Mechanics reach the boards of a camera housing through its back. Design the lid.

The opening's outline is that of the housing: 400 × 260 mm, upper corners cut 52 mm at 45°, lower 66 mm of each side leaning in by 13°. A foam seal lies on the rim, from 2 to 20 mm inside that outline, its outer corners rounded to 14 mm. Metal spacers set its squeezed height, so the lid is drawn down on them and not on the foam. There are six M4 screws with O-rings under their heads. From the centre they sit at (0, ±119), (±164, 98.4) and (±183.2, −88).

Nothing is mounted on the lid. It faces the tractor, in sun, rain and dust, IP54, and gets taken off in the yard with hand tools. 100 a year.

Six screws make the lid quick to open, but they stand up to 187 mm apart, and between them the foam pushes the edge outward. Stiffness there decides the thickness. I take 3 mm, which is 3.4 times as stiff as 2 mm sheet.

It stays a flat plate, laser-cut from 5052. A folded rim would add stiffness, but also corners to weld or seal, and this needs neither.

The outline lies 1 mm inside the housing's, 398 × 258 mm, so it covers the whole seal and does not catch on things. Its corners are rounded to 14 mm. The holes are 4.5 mm, small enough for the O-rings under the heads to seal on flat metal. Anodising stands up to being laid down in the yard.

CAD program (CadQuery, mm):

```python
"""Rear plate."""

from math import cos, radians, sqrt, tan
import cadquery as cq

CLEAR = {2.5: 2.7, 3: 3.4, 4: 4.5, 5: 5.5, 6: 6.6, 8: 9, 12: 13}  # clearance holes
LENGTH = 400
HEIGHT = 260
SLOPE_LEG = 52  # upper corners, at 45 degrees
LEAN_H, LEAN = 66, 13  # lower corners: height and angle
REAR_T, REAR_R, PLATE_INSET = 3, 14, 1
SCREW_INSET = 11
SLOPE_SCREW_X, LEAN_SCREW_Z = 164, -88
END_X, TOP_Z = LENGTH / 2, HEIGHT / 2
KINK_Z, SHOULDER_Z = LEAN_H - TOP_Z, TOP_Z - SLOPE_LEG
HEEL_X = END_X - LEAN_H * tan(radians(LEAN))


def mirrored(points):
    return [*points, *((-x, z) for x, z in reversed(points))]


OUTLINE = mirrored([(HEEL_X, -TOP_Z), (END_X, KINK_Z), (END_X, SHOULDER_Z), (END_X - SLOPE_LEG, TOP_Z)])
EDGE_SCREWS = mirrored([(SLOPE_SCREW_X, END_X + SHOULDER_Z - SCREW_INSET * sqrt(2) - SLOPE_SCREW_X),
                        (END_X - (KINK_Z - LEAN_SCREW_Z) * tan(radians(LEAN)) - SCREW_INSET / cos(radians(LEAN)), LEAN_SCREW_Z)])
REAR_SCREWS = [*EDGE_SCREWS, (0, TOP_Z - SCREW_INSET), (0, SCREW_INSET - TOP_Z)]


def housing_face(inset, radius):
    """The housing's eight-sided outline, moved inward."""
    outline = cq.Workplane("XY").polyline(OUTLINE).close().offset2D(-inset, "intersection")
    return cq.Sketch().face(outline.val()).vertices().fillet(radius).reset()


plate = (
    cq.Workplane("XY")
    .placeSketch(housing_face(PLATE_INSET, REAR_R))
    .extrude(REAR_T)
    .faces(">Z")
    .workplane(origin=(0, 0, 0))
    .pushPoints(REAR_SCREWS)
    .hole(CLEAR[4])
)

result = plate
```
